The rear body of our carrier has its left rear corner cut off at 45°, 310 mm each way. Design the plate that closes it; we need 12 a year.

Heights are above ground, and distances run outboard from the edge it shares with the tail plate. The top is at 2,105 mm. The lower edge meets the sloping underside: 1,245 mm at the tail plate, 1,081 mm at the side wall.

Behind the plate, facing straight back, sit:
- a 90 mm square tail lamp, centred 134 mm outboard and 1,860 mm high;
- two cameras, 24 mm across, 200 mm outboard, at 1,833 and 1,867 mm.

All must be seen from behind. The plate also carries an emergency stop button for a 22 mm panel hole, in reach from the ground at no more than 1.7 m. The lamp's pocket fills the space behind from 1,770 to 1,930 mm. Near its top the plate takes an M6 x 10 button-head screw, 49 mm outboard and 2,036 mm high, and has a plain 8 mm hole 23 mm above that. Brushwood scrapes along it.

The neighbours fix the outline: 310 / cos 45° = 438 mm wide, with a sloping foot. It is flat 5 mm S235, laser cut and welded in, stiff enough against branches and easy to weld to sheet of the same kind.

One window, 235 x 120 mm, serves lamp and cameras together. Seen from behind, it spans 61 to 223 mm outboard and 1,787 to 1,907 mm high. That clears the lamp by 28 mm on its inner side and the cameras by 11 mm on their outer side, and leaves 2 mm over the lamp. Because the lamp sits deep behind it, branches slide past on the plate.

The stop button's 22.5 mm hole is 1,450 mm high, at chest height and well below the lamp's pocket, so its contacts have free space behind. In front, its head stands 39 mm proud of the plate, where brushwood could press it and stop the carrier, or tear it off. So a guard ring of S235 tube, 108 x 4 mm, is welded on round the hole. It stands 45 mm off the plate, 6 mm higher than the head, and is 100 mm clear inside for a palm. An opening at the bottom, 30 mm wide, lets water and dirt out. It reaches only 20 mm out from the plate, because a notch through the rim would let an upright stem sink in against the head. A ring holds off upright stems as well as level branches. Near the top are a plain 8 mm hole and an M6 thread, tapped after welding.

The model, in build123d:

```python
"""Left corner plate."""

import math
from build123d import *

SKIN = 5
TAIL_Y, TAIL_X, TAIL_Z = -1680, 940, 1245
BODY_X = 1250
BODY_TOP = 2105
SLOPE = 28
WINDOW_FROM, WINDOW_W, WINDOW_Z, WINDOW_H = 86, 235, 1787, 120  # along the corner facet
FACET_HOLE_AT, FACET_SCREW_Z, FACET_HOLE_Z, FACET_HOLE_D = 70, 2036, 2059, 8
CORNER_BUTTON = (340, 1450)  # along the left corner facet, and high
SWITCH_HOLE = 22.5
BUTTON_GUARD, BUTTON_DRAIN = (108, 4, 45), (30, 20)  # a tube round the button, higher than its head: diameter, wall and height; the drain's width, and its reach from the plate
X = Vector(1, 0, 0)
CUT = Mode.SUBTRACT


def sin(angle):
    return math.sin(math.radians(angle))


def cos(angle):
    return math.cos(math.radians(angle))


def tan(angle):
    return math.tan(math.radians(angle))


def outline(*corners, mode=Mode.ADD):
    """A polygon; a third number rounds that corner."""
    points, ends, edges = [Vector(*c[:2]) for c in corners], [], []
    for k, corner in enumerate(corners):
        here, radius = points[k], corner[2] if len(corner) > 2 else 0
        back, on = (points[k - 1] - here).normalized(), (points[(k + 1) % len(points)] - here).normalized()
        half = back.get_angle(on) / 2
        ends.append((here + back * radius / tan(half), here + on * radius / tan(half)))
        if radius:
            edges.append(Edge.make_three_point_arc(ends[k][0], here + (back + on).normalized() * (radius / sin(half) - radius), ends[k][1]))
    edges += [Edge.make_line(ends[k - 1][1], ends[k][0]) for k in range(len(ends)) if (ends[k - 1][1] - ends[k][0]).length > 1e-6]
    add(Face(Wire(edges)), mode=mode)


def holes(diameter, spots):
    with Locations(*spots):
        Circle(diameter / 2, mode=CUT)


def window(x, y, width, height, radius):
    with Locations((x, y)):
        RectangleRounded(width, height, radius, mode=CUT)


SLOPE_PLANE = Plane((0, TAIL_Y + SKIN, TAIL_Z + 2), X, (0, sin(SLOPE), cos(SLOPE)))  # the body's underside; y runs down it


def slope_z(y, lift=0):
    return SLOPE_PLANE.origin.Z - (y - SLOPE_PLANE.origin.Y) * tan(SLOPE) + lift / cos(SLOPE)


CORNER = BODY_X - TAIL_X
SIDE_FROM = TAIL_Y + CORNER + SKIN * sin(45)
button = True

long = CORNER / cos(45)
with BuildPart() as corner:
    with BuildSketch():
        outline((0, TAIL_Z), (long, slope_z(SIDE_FROM) - 2), (long, BODY_TOP), (0, BODY_TOP))
        window(WINDOW_FROM + WINDOW_W / 2, WINDOW_Z + WINDOW_H / 2, WINDOW_W, WINDOW_H, 4)
        holes(FACET_HOLE_D, [(FACET_HOLE_AT, FACET_HOLE_Z)])
        holes(6, [(FACET_HOLE_AT, FACET_SCREW_Z)])
        if button:
            holes(SWITCH_HOLE, [CORNER_BUTTON])
    extrude(amount=SKIN / 2, both=True)
    if button:
        outside, (diameter, wall, height) = Plane.XY.offset(-SKIN / 2), BUTTON_GUARD  # the plate's outer face looks toward -z
        with BuildSketch(outside):
            with Locations(CORNER_BUTTON):
                Circle(diameter / 2)
            holes(diameter - 2 * wall, [CORNER_BUTTON])
        extrude(amount=-height)
        with BuildSketch(outside):
            with Locations((CORNER_BUTTON[0], CORNER_BUTTON[1] - diameter / 2)):
                Rectangle(BUTTON_DRAIN[0], 4 * wall)
        extrude(amount=-BUTTON_DRAIN[1], mode=CUT)  # the rim stays whole

result = corner.part
```
